Each end of a swing arm's pivot tube needs a seat for a plain bush. The tube is 20 × 20 mm outside and 17.6 mm square inside. The bush is 12 mm in outside diameter, its body 9 mm long, with an 18 mm flange that must rest on a flat face square to the axis. A parallel frame tube has its near face 15 mm from the pivot axis, and the arm must swing freely past it. In the worst landing the bush presses sideways with 2.3 kN. The cart works in mud, and 1,200 seats go into a year's production.

The tube is square inside and the bush is round, so the boss has to turn one into the other. I turn it from S235 bar in one piece, which welds well to the arm; at 1,200 a year it can be made and parted off straight from the bar.

A 17.3 mm spigot goes 10 mm into the tube with 0.15 mm of room on each flat, and centres the boss for welding. Its end has a 0.5 mm chamfer to find the way in. A flange 24 mm across and 2 mm thick covers the tube's end except at its corners, stands 2 mm proud of each flat as a ledge for the weld, and gives the bush its face. Its 12 mm radius leaves 3 mm to the frame tube.

The 12 mm bore runs right through, with 2.65 mm of wall left in the spigot, and is chamfered where the bush is pressed in. Welding shrinks it a little, so both bosses of an arm are reamed together afterwards.

The model, in OpenSCAD:

```openscad
// Pivot boss.

$fn = 96;

boss_d = 24;
boss_flange = 2;
boss_spigot = 17.3;
boss_l = 12;
bush_d = 12;
chamfer = 0.5;

// Half section: x is the radius, y the height, with the flange seat at 0
module boss() {
    bottom = boss_flange - boss_l;
    rotate_extrude()
        polygon([
            [bush_d / 2, bottom],
            [boss_spigot / 2 - chamfer, bottom],
            [boss_spigot / 2, bottom + chamfer],
            [boss_spigot / 2, 0],
            [boss_d / 2, 0],
            [boss_d / 2, boss_flange],
            [bush_d / 2 + chamfer, boss_flange],
            [bush_d / 2, boss_flange - chamfer]
        ]);
}

boss();
```
